We need the shaft that carries torque from the last gear of a valve actuator to the arm outside. Take the housing's outer face as zero, plus outward.

It runs in a 10 mm bush from -2.4 to +6.6 mm and a 6 mm bush from -13 to -9 mm, whose flange faces outward. The gear is 6 mm wide, from -8.9 to -2.9. The arm is a 2.5 mm plate of S355 steel from +7.5 to +10, and must come off for service. Shaft and gear are fitted from outside, before the housing goes on. End play should be a few tenths at most.

Peak torque is 5.9 N m, with 350 N at the gear's teeth and 108 N of side load as far out as +27. Another gear wheel passes within 0.7 mm of the axis at -17.5. Outside, the valve's stem sits close to the shaft's end, so keep that end short. Damp indoor air; 100,000 a year.

The arm's seat decides the shape. Two flats 6 mm apart on an M8 thread would be 5.3 mm wide and bear about 500 MPa at their edges, more than S355 stands. I run the flats on into the 10 mm journal, where they are 7.9 mm wide and 2.3 mm tall: 6 x 5,900 / (7.9² x 2.3) = about 245 MPa. The M8 thread beyond takes a nut and ends at 19.5 mm.

The gear presses onto a knurled 9 mm seat against the journal's shoulder. Flats 6.5 mm apart drive it, at about 170 MPa. Below it the shaft steps down to 5.95 mm for the inner bush, with a groove for an E-clip from -13.6 inward. A 0.5 mm shim goes between bush and clip and leaves 0.2 mm of end play; without it there would be 0.7 mm. The shaft ends at -15.7, clear of the wheel that passes below.

Every step grows toward the journal, so C45 bar turns easily. Both journals and the knurled seat are cut in one chucking to run true. The flats are milled and the shaft is nickel plated against damp.

The model, in build123d:

```python
"""Output shaft. z = 0 lies in the housing's outer face, and +z points outward. The seat of the gear, here called the sector, is knurled."""

from build123d import *

ARM_Z = 7.5
ARM_T = 2.5
FLANGE_T, END_PLAY, SHIM_T, CLIP_T = 1, 0.1, 0.5, 0.7
SECTOR_DEPTH = 2.9
SECTOR_W = 6
GEAR_END = SECTOR_DEPTH + SECTOR_W
PLATE_DEPTH = GEAR_END + END_PLAY + FLANGE_T
RUNNING = 0.05
SHAFT_TIP = 19.5
SHAFT_THREAD = 8
SHAFT_FLATS = 6
MAIN_BUSH = (10, 12, 18, 9, FLANGE_T)
PLATE_BUSH = (6, 8, 12, 4, FLANGE_T)
ARM_SEAT_TOP = ARM_Z + ARM_T - 0.2
SEAT_D, SEAT_FLATS, SHAFT_END, CLIP_GROOVE_D = 9, 6.5, 15.7, 5  # the sector's flats bear 170 MPa at peak torque
CLIP_DEPTH = PLATE_DEPTH - FLANGE_T + PLATE_BUSH[3] + SHIM_T + END_PLAY
MIN = (Align.CENTER, Align.CENTER, Align.MIN)


def turned(profile):
    """The half section [(r, z), ...] of a round piece."""
    with BuildSketch(Plane.XZ) as half:
        Polygon(*profile, align=None)
    return half.sketch


thread, journal, seat, end = SHAFT_THREAD / 2, (MAIN_BUSH[0] - RUNNING) / 2, SEAT_D / 2, (PLATE_BUSH[0] - RUNNING) / 2
with BuildPart() as part:
    revolve(turned([
        (0, SHAFT_TIP), (thread - 0.8, SHAFT_TIP), (thread, SHAFT_TIP - 0.8), (thread, ARM_SEAT_TOP),
        (journal - 0.3, ARM_SEAT_TOP), (journal, ARM_SEAT_TOP - 0.3), (journal, -SECTOR_DEPTH),
        (seat, -SECTOR_DEPTH), (seat, 0.4 - GEAR_END), (seat - 0.4, -GEAR_END),
        (end, -GEAR_END), (end, 0.4 - SHAFT_END), (end - 0.4, -SHAFT_END), (0, -SHAFT_END)]))
    with BuildSketch(Plane.XY.offset(-CLIP_DEPTH)):  # groove for a DIN 6799 clip
        Circle(end + 1)
        Circle(CLIP_GROOVE_D / 2, mode=Mode.SUBTRACT)
    extrude(amount=-CLIP_T - 0.05, mode=Mode.SUBTRACT)
    for flats, z0, z1 in ((SHAFT_FLATS, ARM_Z, SHAFT_TIP), (SEAT_FLATS, -GEAR_END, -SECTOR_DEPTH)):
        with Locations([(0, side * (flats / 2 + 1), z0) for side in (-1, 1)]):
            Box(12, 2, z1 - z0, align=MIN, mode=Mode.SUBTRACT)

result = part.part
```
